- Closes the bearing end of a rotary brush's tubular core and joins the core to its stub shaft.
- Core: steel tube with a 146.4 bore; the plug lies flush with its end.
- Stub: 44.45 diameter, passing through on the axis. Its bearing sits about 130 outboard.
- A removable disc is bolted against this end with four M10 bolts on a 100 circle. Nobody can reach inside the core to hold a nut.
- The brush weighs about 53 kg, half of it on this bearing. Drive torque enters at the other end.
- Turns at 185 rpm; 40 a year.

Half the brush's weight, 260 N at 130 mm, puts about 35 N m into the plug, reversing with every turn. That is light work for a disc welded at both its rim and its centre.

The rim weld needs a groove, though. It can only be laid from outside, where plug and core are flush and the removable disc must seat flat, so a bead on a square edge would hold that disc off, and grinding it flush would leave little more than a filled gap of 0.15. The plug's outer rim edge therefore has a chamfer of 3 mm at 45 degrees; the weld fills this groove and is ground flush. At the stub, a 4 mm fillet stays clear inside the removable disc's 56.4 hole.

The bolts decide the thickness. With no access behind, the threads must be in the plug itself, and 12.7 mm of S355 gives an M10 thread eight turns. The four holes are tapped after welding, so that heat and spatter cannot spoil them.

The disc is laser-cut to 146.1 with a 44.75 hole, which leaves 0.3 of play for welding at each joint. It needs no turning, because the play lets the stub be set true to the core before it is tacked, and the chamfer, being only a weld groove, can be ground by hand.

The part in CadQuery (millimetres):

```python
"""Core plug. Closes the core at the bearing's end; tapped M10 for the clamp disc"""

import cadquery as cq

T13 = 12.7
WELD_PLAY = 0.3  # a cut hole is so much wider than what is welded into it
CORE_D = 152.4
CORE_WALL = 3
CLAMP_PCD = 100
STUB_SHOULDER = 44.45
RIM_GROOVE = 3  # chamfer for the rim weld, which is ground flush under the clamp disc

d = CORE_D - 2 * CORE_WALL - WELD_PLAY
centre_d = STUB_SHOULDER + WELD_PLAY
t = T13
bolt_hole = 10

result = (
    cq.Workplane("XY")
    .circle(d / 2)
    .extrude(t)
    .faces("<Z")
    .edges()
    .chamfer(RIM_GROOVE)  # z = 0 is the outer face
    .cut(cq.Workplane("XY").circle(centre_d / 2).extrude(t))
    .cut(
        cq.Workplane("XY")
        .polarArray(CLAMP_PCD / 2, 45, 360, 4)
        .circle(bolt_hole / 2)
        .extrude(t)
    )
)
```
